Two sealed ball bearings, 8 x 22 x 7 mm, carry the wheel shaft of a robot mower. Something must keep their inner rings apart.

- The shaft is 8 mm in diameter; the part slides on to it before the second bearing.
- The inner rings are 12.5 mm across. The part must touch neither seals nor outer rings.
- The outer rings sit on both sides of a housing shoulder, 5.4 mm wide with a 19.4 mm bore.
- The second bearing is pressed on until its inner ring stops against this part. The bearings must not end up loaded against each other.
- It turns with the shaft at 33 rpm, and may carry 110 N along the axis.
- It is greased and behind a seal.
- Volume: 120,000 a year.

Length is the one size that matters here. At 5.5 mm the spacer is 0.1 mm longer than the housing's shoulder, so the inner rings meet it before the outer rings can clamp the shoulder between them. Both faces are ground to that length, since a sintered face alone isn't close enough.

The rest is a plain ring, which suits pressing and sintering in steel. Its 8.2 mm bore slides freely over the shaft. Its 11.5 mm outside stays within the 12.5 mm inner rings and so clears the seals. A lead-in at both ends of the bore helps it on to the shaft either way round, and ends in a small flat so that the powder punch has no feather edge. The end face that remains is 1.2 mm wide, about 39 mm²; 110 N presses on it with 3 MPa.

The part in CadQuery (millimetres):

```python
"""Spacer."""

import cadquery as cq

LEAD_IN, LEAD_IN_LAND = 0.3, 0.15
SPACER_D, SPACER_BORE, SPACER_L = 11.5, 8.2, 5.5


def lead_in(r, z, side, way):
    """What a lead-in takes off the edge at radius r of the face at z, revolved about Z. side: 1 on an outside edge, -1 in a bore;
    way: 1 if the piece lies above that face. It ends in a flat, so that a powder punch has no feather edge."""
    land_r, low_z = r - side * LEAD_IN_LAND, z + way * LEAD_IN
    return (
        cq.Workplane("XZ")
        .polyline([(land_r - side * LEAD_IN, z), (r + side * LEAD_IN, z), (r + side * LEAD_IN, low_z), (land_r, low_z)])
        .close()
        .revolve(360, (0, 0, 0), (0, 1, 0))
    )


spacer = cq.Workplane("XY").circle(SPACER_D / 2).circle(SPACER_BORE / 2).extrude(SPACER_L)
for z, way in ((0, 1), (SPACER_L, -1)):
    spacer = spacer.cut(lead_in(SPACER_BORE / 2, z, -1, way))

result = spacer
```
